- One of four arms that carry the suction cups of a glass lifter, out from a turning hub.
- Datum: the hub's axis. The arms point 30 degrees to either side of the cross's long axis, so neighbours are 60 or 120 degrees apart.
- Hub: a steel plate, 240 mm in diameter, lying on the arm. Below its middle, hose fittings reach 46 mm out, and the hoses need room to bend.
- Cup: its middle is 358 mm out. Its plate hangs under the arm on two M8 bolts, 31 mm before and behind that point. Each bolt needs 14 mm round it to carry its clamping force.
- An 8 mm vacuum hose must reach the cup, protected from knocks.
- Load: up to 1.2 kN down at the cup.
- All arms together should stay under 6 kg.
- 240 a year.

The hose needs a protected way and the arms must be light, so I use rectangular steel tube, 50 x 25 x 3 mm, laid flat. Sawing and drilling are all it needs.

The worst section is at the hub plate's rim, 238 mm from the cup: 1,200 x 238 / 3,050 = 94 MPa, low enough for a welded joint that is loaded at every lift. An arm weighs about 1.1 kg.

The width comes from the hose. Inside, the tube is 44 mm wide; a 14 mm spacer round each bolt leaves 15 mm beside it, and the 8 mm hose passes.

The tube starts 66 mm from the axis, which leaves 20 mm beyond the fittings for the hose to bend in, and lies 54 mm under the plate for the weld. It ends 50 mm past the cup's middle, so both bolts have metal round them. Their 9 mm holes go through both walls.

CAD program (CadQuery, mm):

```python
"""Arm. The origin lies over the cup's middle."""

import cadquery as cq

CLEAR = {3: 3.4, 4: 4.5, 5: 5.5, 6: 6.6, 8: 9, 10: 11}
ARM_W = 50
ARM_H = 25
ARM_WALL = 3
ARM_R = 4
ARM_ROOT = 66
ARM_END = 408
CUP_R = 358
ARM_BOLTS = 62


def box_tube(plane, w, h, r, wall, length):
    outer = plane.rect(w, h).extrude(length).edges("|X").fillet(r)
    inner = plane.rect(w - 2 * wall, h - 2 * wall).extrude(length).edges("|X").fillet(r - wall)
    return outer.cut(inner)


arm = box_tube(
    cq.Workplane("YZ").workplane(offset=ARM_ROOT - CUP_R),
    ARM_W, ARM_H, ARM_R, ARM_WALL, ARM_END - ARM_ROOT,
)
bolts = (
    cq.Workplane("XY")
    .rarray(ARM_BOLTS, 1, 2, 1)
    .circle(CLEAR[8] / 2)
    .extrude(ARM_H, both=True)
)

result = arm.cut(bolts)
```
